Two inertial units of a drone's flight control are to be fitted and removed as a pair, on a carrier that lies flat on the hub's top plate. Take the middle between the plate's two M3 screws, 44 mm apart across the aircraft, as datum: the units' centres lie 24 mm ahead of it and 15 mm to each side. The screws run down through the plate into loose lock nuts under it. Each unit weighs 40 g, measures 34 mm fore and aft by 26.5 mm across, and stands on stuck-down foam of 30 by 22 mm. Both must keep the same direction to each other. One carrier goes into each of 60 aircraft a year, under a cover.

The load is 80 g and the hub plate supports the carrier from below, so a flat sheet does it. I take 1.5 mm aluminium 5052: it stays flat when handled with the units stuck on, and weighs about 12 g.

Laser cutting suits 60 a year, since it needs no tool, and the outline and both holes come from one cut. Deburring and anodising follow, which gives the foam's adhesive a clean face.

The size follows from the units. The sheet is 62 mm wide and 50 mm long, which leaves about 3 mm round their outer sides. Toward the rear it runs on past the units to the screw line, so both screws can be reached from above with the units in place. Their lock nuts, though, must be held with a 5.5 mm spanner under the hub plate. For the pair to come off from above alone, M3 clinch nuts must be pressed into that plate from below instead, of the broaching kind since the plate is laminate, in 4.2 mm holes and before the hub is closed, and the screws set with thread locker. The holes are 3.4 mm, and 6 mm of sheet remains behind their centres. Corners are rounded to 4 and 5 mm.

The part in CadQuery (millimetres):

```python
"""IMU tray. X runs aft and y to starboard from the hub's axis, so the datum between the screws lies at x = -48; z = 0 is the tray's underside."""

import cadquery as cq

TRAY, TRAY_T, TRAY_SCREWS = (-92, -42, -31, 31), 1.5, [(-48, -22), (-48, 22)]
FREE = {2.2: 2.6, 2.5: 2.9, 3: 3.4, 4: 4.5, 5: 5.5}

x0, x1, y0, y1 = TRAY
part = (
    cq.Workplane("XY")
    .moveTo((x0 + x1) / 2, (y0 + y1) / 2)
    .rect(x1 - x0, y1 - y0)
    .extrude(TRAY_T)
    .edges("|Z and <X")
    .fillet(5)
    .edges("|Z and >X")
    .fillet(4)
    .faces(">Z")
    .workplane(origin=(0, 0, 0))
    .pushPoints(TRAY_SCREWS)
    .hole(FREE[3])
)

result = part
```
